Closing the back of a servo motor, this shield holds the rear bearing and carries the encoder. Measure from the housing's rear face, positive backward. The housing has a 122 H7 bore and four M5 threads on a 134 circle, first at 58 degrees from level. It is 130 mm square, its corners notched to clear the motor's four mounting bolts, on a 145 circle at 45 degrees. The bearing, 20 × 47 × 14, lies from -11 to 3 and must slide against a wave spring that needs 2 mm behind it; it carries 280 N across and the spring pushes with 130 N. The shaft passes through at 15 mm diameter. The encoder's spring bolts to a flat at 11, with two M3 screws 64 apart on the level line. An encoder cover meets the shield at 10, with an 84 mm bore and four M4 screws on a 104 circle at 45 degrees. Coil wiring ends at -23. Both joints take O-rings of 2 mm cord against coolant. 10,000 a year.

Bearing and housing must share an axis, so the seat and the 122 spigot are turned in one chucking, within 0.015. The blank is a gravity die casting in A356, with a 5 mm web stiffened by four ribs.

The seat runs 2 mm past the bearing and ends in a ledge for the wave spring, so the outer ring can move as the shaft warms. The boss ends at -12.5, well clear of the wiring.

On the back, a faced ring from 52 to 73 mm diameter stands 1 mm proud for the encoder's spring. The cover's spigot is 83.9 mm across: it only has to seal, so 0.1 of play saves a fit. Lugs behind the M4 holes keep those threads blind, and coolant cannot follow a screw inside. Each spigot has an O-ring groove.

The model, in CadQuery:

```python
"""Rear shield. z runs back from the motor's mounting face, so the housing's rear face lies at z = 176.
Seen from behind, x runs right and y up."""

import cadquery as cq

POURED_STOCK = 1
CAST_DRAFT = 1.5
EDGE_BREAK = 0.3  # on the machined edges that a hand meets
LEAD_IN = 0.5
SPIGOT_PLAY = 0.1
CLEAR = {3: 3.4, 4: 4.5, 5: 5.5, 6: 6.6}  # ISO 273
PITCH = {3: 0.5, 4: 0.7, 5: 0.8, 6: 1.0}
FRAME = 130
CORNER_D = 173
HALF = FRAME / 2
TIE_CIRCLE = 134
TIE_REAR = 58
REAR_BEARING = (20, 47, 14, 7.9)
REAR_SEAT = 165
REAR_SEAT_END = REAR_SEAT + REAR_BEARING[2]
REAR_BOSS_D = 57
REAR_BOSS_END = 163.5
SPRING_GAP = 2
RIB_W = 6
RIB_COUNT = 4
SPIGOT_L, SPIGOT_WALL, GROOVE_LAND = 6.5, 5, 2
REGISTER_L = 8
GROOVE_W = 2.7
GROOVE_DEPTH = 1.65
SEAT_LEAD = (LEAD_IN, 2 * LEAD_IN)
HOUSING_END, SHIELD_END, COVER_END = 176, 186, 226
NOTCH_X, NOTCH_Y = 41.5, 43.5
SHIELD_WEB = 5
COVER_BORE = 84
COVER_CIRCLE = 104
COVER_THREAD = 9.5
STATOR_D = 122
NECK_D = 15
ENCODER_AT, ENCODER_LAND = SHIELD_END + 1, (52, 73)  # a faced ring on the shield
WING_SPAN = 64


def outline(points):
    """A polygon; a third number in a corner is its radius."""
    s = cq.Sketch().polygon([p[:2] for p in points + points[:1]])
    for p in points:
        if len(p) > 2:
            s = s.reset().vertices(cq.selectors.NearestToPointSelector((p[0], p[1], 0))).fillet(p[2])
    return s.reset()


def turn(points):
    """The solid of revolution about z of a half section, given by radius and z."""
    return cq.Workplane("XZ").placeSketch(outline(points)).revolve(360, (0, 0, 0), (0, 1, 0))


def level(z):
    return cq.Workplane("XY", origin=(0, 0, z))


def level_face(part, z):
    """The largest face that lies level at z."""
    faces = [f for f in part.faces("|Z").vals() if abs(f.Center().z - z) < 0.01]
    return max(faces, key=lambda f: f.Area())


def spigot_contour(bore, face, way, length=REGISTER_L, play=0):
    """Radius and z of a spigot with its lead-in, from its end out over the joint face."""
    r, end = (bore - play) / 2, face + way * length
    return [(r - SPIGOT_WALL - 2, end), (r - LEAD_IN, end), (r, end - way * 2 * LEAD_IN), (r, face), (CORNER_D / 2 + 1, face)]


def seat_contour(d, mouth, floor, inner, lead=SEAT_LEAD):
    """Radius and z of a bored seat, from its lead-in to the inner edge of its shoulder."""
    way = 1 if floor > mouth else -1
    return [(d / 2 + lead[0], mouth), (d / 2, mouth + way * lead[1]), (d / 2, floor), (inner / 2, floor)]


def seal_groove(bore, face, way):
    """Root diameter and both flanks of the O-ring groove in a spigot."""
    return (bore - 2 * GROOVE_DEPTH, *sorted((face + way * GROOVE_LAND, face + way * (GROOVE_LAND + GROOVE_W))))


REAR_SPIGOT, REAR_GROOVE = spigot_contour(STATOR_D, HOUSING_END, -1), seal_groove(STATOR_D, HOUSING_END, -1)
REAR_BEARING_SEAT = seat_contour(REAR_BEARING[1], REAR_BOSS_END, REAR_SEAT_END + SPRING_GAP, 35)
COVER_SPIGOT, COVER_GROOVE = spigot_contour(COVER_BORE, SHIELD_END, 1, SPIGOT_L, SPIGOT_PLAY), seal_groove(COVER_BORE, SHIELD_END, 1)


def notched_square():
    """The motor's body, its corners notched to clear the mounting bolts."""
    return (
        cq.Sketch()
        .rect(2 * NOTCH_X, FRAME)
        .rect(FRAME, 2 * NOTCH_Y)
        .circle(HALF - 0.2)
        .clean()
        .vertices()
        .fillet(1)
        .reset()
    )


def shield_casting():
    s = POURED_STOCK
    spigot, rim, boss, seat = STATOR_D / 2 + s, STATOR_D / 2 - SPIGOT_WALL, REAR_BOSS_D / 2, REAR_BEARING[1] / 2 - s
    nose, web, floor = HOUSING_END - REGISTER_L - s, SHIELD_END - SHIELD_WEB, REAR_SEAT_END + SPRING_GAP
    collar, tail, land = COVER_BORE / 2 + s, SHIELD_END + SPIGOT_L + s, ENCODER_LAND[0] / 2
    body = (
        level(HOUSING_END - s)
        .placeSketch(notched_square())
        .extrude(SHIELD_END - HOUSING_END + 2 * s, taper=CAST_DRAFT)
        .cut(cq.Workplane("XY").circle((STATOR_D - 2) / 2).extrude(COVER_END))
    )
    # bearing boss, web, a spigot each for housing and cover, and the encoder's land
    body = body.union(turn([
        (NECK_D / 2 + 0.5, floor + 1), (seat - 4, floor + 1), (seat - 3.5, floor - s), (seat - 0.7, floor - s),
        (seat, REAR_BOSS_END - s), (boss, REAR_BOSS_END - s), (boss + 0.8, web, 1), (rim - 0.7, web, 1), (rim, nose),
        (spigot, nose), (spigot + 0.3, HOUSING_END - s), (spigot + 0.3, SHIELD_END + s), (collar + 0.3, SHIELD_END + s),
        (collar, tail), (collar - SPIGOT_WALL, tail), (collar - SPIGOT_WALL - 0.4, ENCODER_AT + s, 1), (land, ENCODER_AT + s),
        (land - 1, SHIELD_END, 1), (NECK_D / 2 + 0.9, SHIELD_END)]))
    # ribs and screw lugs grow from the web towards the motor
    inward = cq.Plane(origin=(0, 0, web + 1), xDir=(1, 0, 0), normal=(0, 0, -1))
    x0, x1 = boss - 1, COVER_CIRCLE / 2
    rib = cq.Workplane(inward).moveTo((x0 + x1) / 2, 0).rect(x1 - x0, RIB_W).extrude(8, taper=3.5)
    x0, x1 = COVER_CIRCLE / 2 - 5, rim + 2.5
    lug_outline = cq.Sketch().push([((x0 + x1) / 2, 0)]).rect(x1 - x0, 10).reset().vertices().fillet(3).reset()
    lug = cq.Workplane(inward).placeSketch(lug_outline).extrude(11, taper=3)
    for k in range(RIB_COUNT):
        angle = 45 + 360 * k / RIB_COUNT
        for tool in (rib, lug):
            body = body.union(tool.rotate((0, 0, 0), (0, 0, 1), angle))
    return body


turned = REAR_BEARING_SEAT[::-1] + [(REAR_BOSS_D / 2 + 2, REAR_BOSS_END)] + REAR_SPIGOT + COVER_SPIGOT[::-1]
body = shield_casting().intersect(turn(turned + [(0, turned[-1][1]), (0, turned[0][1])]))
for z in (HOUSING_END, SHIELD_END):
    body = body.newObject(level_face(body, z).outerWire().Edges()).chamfer(EDGE_BREAK)
body = body.cut(level(ENCODER_AT).circle(ENCODER_LAND[1] / 2).extrude(SPIGOT_L))
for root, z0, z1 in (REAR_GROOVE, COVER_GROOVE):
    body = body.cut(level(z0).circle(FRAME / 2).circle(root / 2).extrude(z1 - z0))

result = (
    body
    .copyWorkplane(level(HOUSING_END))
    .polarArray(TIE_CIRCLE / 2, TIE_REAR, 360, 4)
    .circle(CLEAR[5] / 2)
    .cutBlind(SHIELD_END - HOUSING_END)
    .copyWorkplane(level(SHIELD_END))
    .polarArray(COVER_CIRCLE / 2, 45, 360, 4)
    .circle(4 / 2)
    .cutBlind(-COVER_THREAD)
    .copyWorkplane(level(SHIELD_END))
    .polarArray(COVER_CIRCLE / 2, 45, 360, 4)
    .circle((4 - PITCH[4]) / 2)
    .cutBlind(-COVER_THREAD - 3 * PITCH[4])
    .copyWorkplane(level(ENCODER_AT))
    .pushPoints([(WING_SPAN / 2, 0), (-WING_SPAN / 2, 0)])
    .circle(3 / 2)
    .cutBlind(SHIELD_END - SHIELD_WEB - 1 - ENCODER_AT)
)
```
